Finger and thumb of a prosthetic hand each swing about 40° on a fixed, hardened 4.96 mm axle, and on the thumb side each needs a bearing that also keeps it off the frame. The walls to be lined are 3 mm thick with a 7 mm bore; behind them other parts sit close on the axle. The frame's face is 2 mm away, and the digit should keep about 0.2 mm of side play. When the hand is forced open, roughly 700 N presses on the bearing; an ordinary grip brings less than half of that. Movement is slow and greased, with some sweat about. The same part should serve both places, which makes 2,000 a year.

Slow swinging under high load suits a plain bush, and phosphor bronze runs well on a hardened axle. It is turned and reamed from bar.

The barrel is 7.04 mm across, 0.04 mm over its hole, so it presses in. It is 2.9 mm long, just short of the 3 mm wall, so it never touches what lies behind. The bore is reamed to 5.03 mm, because pressing closes it to size.

A 9 mm flange, 1.8 mm thick, fills the gap to the frame except for the 0.2 mm of play and takes the side loads, so no separate spacer can be lost in a repair. The axle also bears inside the flange: over 4.7 mm in all, 700 / (5 × 4.7) is 30 MPa at worst, and about 13 MPa in a grip.

The part in FreeCAD (millimetres):

```python
"""Pivot bush."""

import FreeCAD as App
import Part
from FreeCAD import Vector

PRESS = 0.04  # interference of a pressed bush
EDGE = 0.3  # lead-in chamfer
SHEET = 3
NEAR_Y = -26.5
FAR_Y = 4.5
MID_Y = (NEAR_Y + FAR_Y) / 2
AXLE_D = 5
BUSH_D = 7
BUSH_BORE = AXLE_D + 0.03  # pressing closes it to size
FINGER_T, FINGER_GAP = 3, 15
FINGER_Y = (MID_Y - FINGER_GAP / 2, MID_Y + FINGER_GAP / 2 + FINGER_T)  # the flat faces of index and middle finger
SIDE_PLAY = 0.2  # of the jaws, at each cheek
SIDE_GAP = FAR_Y - SHEET - FINGER_Y[1] - SIDE_PLAY
PIVOT_BUSH = [(9, -SIDE_GAP, 0), (BUSH_D + PRESS, 0, 2.9)]


def contour(steps, edge):
    """Points (radius, z) along steps, with a chamfer at both ends; a negative edge opens a bore's mouths."""
    points = [(d / 2, z) for d, *span in steps for z in span]
    (r0, z0), (r1, z1) = points[0], points[-1]
    return [(r0 - edge, z0), (r0, z0 + abs(edge)), *points[1:-1], (r1, z1 - abs(edge)), (r1 - edge, z1)] if edge else points


def half_section(steps, bore=0, edge=EDGE, mouth=0.15):
    """Half the section of a round piece; bore is a diameter, or steps that go right through."""
    z0, z1 = steps[0][1], steps[-1][2]
    inside = contour(bore if isinstance(bore, list) else [(bore, z0, z1)], -mouth if bore else 0)
    return profile(contour(steps, edge) + inside[::-1])


def profile(points):
    """A face through points (radius, z), to be revolved about Z."""
    return Part.Face(Part.makePolygon([Vector(r, 0, z) for r, z in points + points[:1]]))


steps = PIVOT_BUSH
bore = BUSH_BORE
edge = EDGE
mouth = 0.15

piece = half_section(steps, bore, edge, mouth).revolve(Vector(0, 0, 0), Vector(0, 0, 1), 360)

result = piece
Part.show(result)
```
